- One of two arms between which a camera pod swings; both sides should use the same part.
- Datum: swing axis, and the head's middle plane.
- Pod: flank 25 mm from the middle, on a 10 mm trunnion with a 10 x 15 x 4 ball bearing, a 1.78 mm X-ring and a 20 x 1 mm wiper washer. Its front rim, 64 mm across, stands 27 mm ahead of the axis and swings 100° each way past the arm.
- Barrel: seat 25.5 mm from the middle, 50.8 mm wide, from 39 mm behind the axis; its round end, of radius 26 mm, is centred 56 mm behind the axis.
- Left side: gears of module 0.8, in line: 26 teeth on the trunnion, two idlers of 22 on 3 mm pins, a pinion of 18. Motor 16 mm, pilot 6 mm, from inside, with two M2 threads 11.6 mm apart in its face.
- Right side: wires from the trunnion to the barrel.
- Outer face at most 42 mm from the middle, under a cover.
- Load: 225 N across the arm at the trunnion. Gas at 1 bar, sewage. 400 a year.

The gears set the length: centres at 19.2, 36.8 and 52.8 mm from the swing axis. A pocket 24 mm wide and 4.5 mm deep clears the largest gear, 22.4 mm across. On the other side the same pocket carries the wires, so one part serves both.

The arm is 12.5 mm thick. Its 8 mm floor holds the wiper's recess and the X-ring's seat from inside and the bearing from outside, with 1.1 mm of metal between. At the root the motor sinks 5.5 mm in and leaves a 2.5 mm wall.

Two 3 mm dowels, 38 mm apart, fix the arm to the barrel. The load acts 53 mm away: 225 × 53 / 38 = 314 N on each, with 112 N of direct shear, about 47 MPa. Four M2.5 screws clamp it, hidden under the cover. Milled from 6061-T6, with bearing seat, pins, dowels and pilot in one set-up.

CAD program (FreeCAD, mm):

```python
"""Fork arm. One piece for both sides: gears run in the left one, wires in the right. z is the distance from the head's middle."""

import math
import FreeCAD as App
import Part
from FreeCAD import Vector

UP = Vector(0, 0, 1)
DOWN = Vector(0, 0, -1)
SIDES = (-1, 1)
PITCH = {2: 0.4, 2.5: 0.45, 3: 0.5, 4: 0.7, 5: 0.8, 6: 1}
CLEARANCE = {2: 2.4, 2.5: 2.9, 3: 3.4, 4: 4.5, 5: 5.5, 6: 6.6}
SUNK_HEAD = 2.24  # ISO 10642: head over thread diameter
GROOVE = {1: (1.4, 0.75), 1.5: (2.1, 1.15), 2: (2.7, 1.5)}  # by O-ring cord: width and depth, for a squeeze of 23 to 25%
X_GROOVE = (2, 1.6)
X_PLAY = 0.2
SEAL_LAND = 1.2  # between an opening and the groove round it
DOWEL_PLAY = 0.02  # in the piece that lifts off its dowels
PRESS, LIGHT_PRESS = 0.02, 0.01  # interference of the pins and of the bearing's outer ring, which a shoulder locates
SMALL_DOWEL = (3, 8)
FINE_MODULE = 0.8
PINION_TEETH = 18
SWING_TEETH = 26
SWING_IDLER_TEETH = 22
SWING_IDLERS = [FINE_MODULE * ((SWING_TEETH + SWING_IDLER_TEETH) / 2 + k * SWING_IDLER_TEETH) for k in range(2)]
SWING_MOTOR_X = SWING_IDLERS[1] + FINE_MODULE * (SWING_IDLER_TEETH + PINION_TEETH) / 2
SWING_PIN_D = 3
HEAD_MOTOR = [(16, 19), (15.6, 18), (14, 5)]
HEAD_PILOT = 6
HEAD_MOTOR_WALL = 2.5
HEAD_MOTOR_SCREWS = [(0, s * 5.8) for s in SIDES]
ARM_IN = 25.5
ARM_FLOOR = 33.5
ARM_OUT = 38
ARM_TIP_R, ARM_ROOT_R, ARM_L, ARM_ROOM_R, ARM_RING = 21.5, 24.5, 57, 12, 19
ARM_SCREWS, ARM_DOWELS = [(x, s * 19) for x in (45, 61) for s in SIDES], [(53, s * 19) for s in SIDES]  # under the cover
ARM_COVER_SCREWS = [(-16.8, 0)] + [(x, s * y) for x, y in ((8, 17), (37, 18), (69, 14)) for s in SIDES]
SWING_BEARING = (10, 15, 4)
WIPER, WIPER_RECESS = (10.2, 20, 1), 0.6  # a PTFE washer with 0.1 of play on each flank of the pod keeps grit from the X-ring, and shuts its groove


def shifted(points, du, dv=0):
    return [(u + du, v + dv) for u, v in points]


def bore(body, points, z, d, depth, way=DOWN):
    """Holes that start at height z and run along way."""
    return body.cut([Part.makeCylinder(d / 2, depth, Vector(x, y, z), way) for x, y in points])


def tapped(body, points, z, size, depth):
    """Blind thread, with the tap drill's run-out under it."""
    body = bore(body, points, z, size, depth)
    return bore(body, points, z, size - PITCH[size], depth + 1.6 * PITCH[size])


def countersunk(body, points, z, size, depth):
    body = bore(body, points, z, CLEARANCE[size], depth)
    sink = (SUNK_HEAD - 1) * size / 2
    return body.cut([Part.makeCone(size / 2, SUNK_HEAD * size / 2, sink, Vector(x, y, z - sink)) for x, y in points])


def prism(face, start, end):
    """Extrudes a face in (x, y) from one height to another."""
    return face.translated(Vector(0, 0, start)).extrude(Vector(0, 0, end - start))


def pear(r0, r1, length):
    """Two circles on the x axis and their common tangents."""
    sin = (r0 - r1) / length
    cos = math.sqrt(1 - sin**2)
    a = Vector(r0 * sin, r0 * cos, 0)
    b = Vector(r0 * sin, -r0 * cos, 0)
    c = Vector(length + r1 * sin, -r1 * cos, 0)
    d = Vector(length + r1 * sin, r1 * cos, 0)
    return Part.Face(Part.Wire([
        Part.Arc(a, Vector(-r0, 0, 0), b).toShape(),
        Part.LineSegment(b, c).toShape(),
        Part.Arc(c, Vector(length + r1, 0, 0), d).toShape(),
        Part.LineSegment(d, a).toShape(),
    ]))


def ring_groove(body, points, z, inside, cord, way):
    """Groove in a face for an O-ring of that bore."""
    width, depth = GROOVE[cord]
    rings = []
    for x, y in points:
        outer = Part.makeCylinder((inside + cord + width) / 2, depth, Vector(x, y, z), way)
        inner = Part.makeCylinder((inside + cord - width) / 2, depth, Vector(x, y, z), way)
        rings.append(outer.cut(inner))
    return body.cut(rings)


def arm_room(margin=0):
    """The room's outline, widened all round by margin."""
    return pear(ARM_ROOM_R + margin, ARM_ROOM_R + margin, SWING_MOTOR_X)


pivot, motor, thick = [(0, 0)], [(SWING_MOTOR_X, 0)], ARM_OUT - ARM_IN

arm = prism(pear(ARM_TIP_R, ARM_ROOT_R, ARM_L), ARM_IN, ARM_OUT)
arm = arm.cut(prism(arm_room(), ARM_FLOOR, ARM_OUT))

width, depth = GROOVE[1]
cord_groove = prism(arm_room(SEAL_LAND + width), ARM_OUT - depth, ARM_OUT)
cord_groove = cord_groove.cut(prism(arm_room(SEAL_LAND), ARM_OUT - depth, ARM_OUT))
arm = arm.cut(cord_groove)

arm = bore(arm, pivot, ARM_FLOOR, SWING_BEARING[1] - LIGHT_PRESS, SWING_BEARING[2])
arm = bore(arm, pivot, ARM_FLOOR, SWING_BEARING[1] - 2, SWING_BEARING[2] + 0.3)
arm = bore(arm, pivot, ARM_FLOOR, SWING_BEARING[0] + X_PLAY, thick)
arm = bore(arm, [(x, 0) for x in SWING_IDLERS], ARM_FLOOR, SWING_PIN_D - PRESS, 4.5)
arm = bore(arm, motor, ARM_IN, HEAD_MOTOR[0][0] + 0.5, ARM_FLOOR - HEAD_MOTOR_WALL - ARM_IN, UP)
arm = bore(arm, motor, ARM_IN, HEAD_PILOT + 0.1, thick, UP)
arm = ring_groove(arm, motor, ARM_IN, ARM_RING, 1.5, UP)
arm = countersunk(arm, shifted(HEAD_MOTOR_SCREWS, SWING_MOTOR_X), ARM_FLOOR, 2, HEAD_MOTOR_WALL)
arm = bore(arm, pivot, ARM_IN, WIPER[1] + 0.2, WIPER_RECESS, UP)
arm = bore(arm, pivot, ARM_IN, SWING_BEARING[0] + 2 * X_GROOVE[1], WIPER_RECESS + X_GROOVE[0], UP)
arm = countersunk(arm, ARM_SCREWS, ARM_OUT, 2.5, thick)
arm = bore(arm, ARM_DOWELS, ARM_OUT, SMALL_DOWEL[0] + DOWEL_PLAY, thick)
arm = tapped(arm, ARM_COVER_SCREWS, ARM_OUT, 2.5, 6)

result = arm.removeSplitter()
Part.show(result)
```
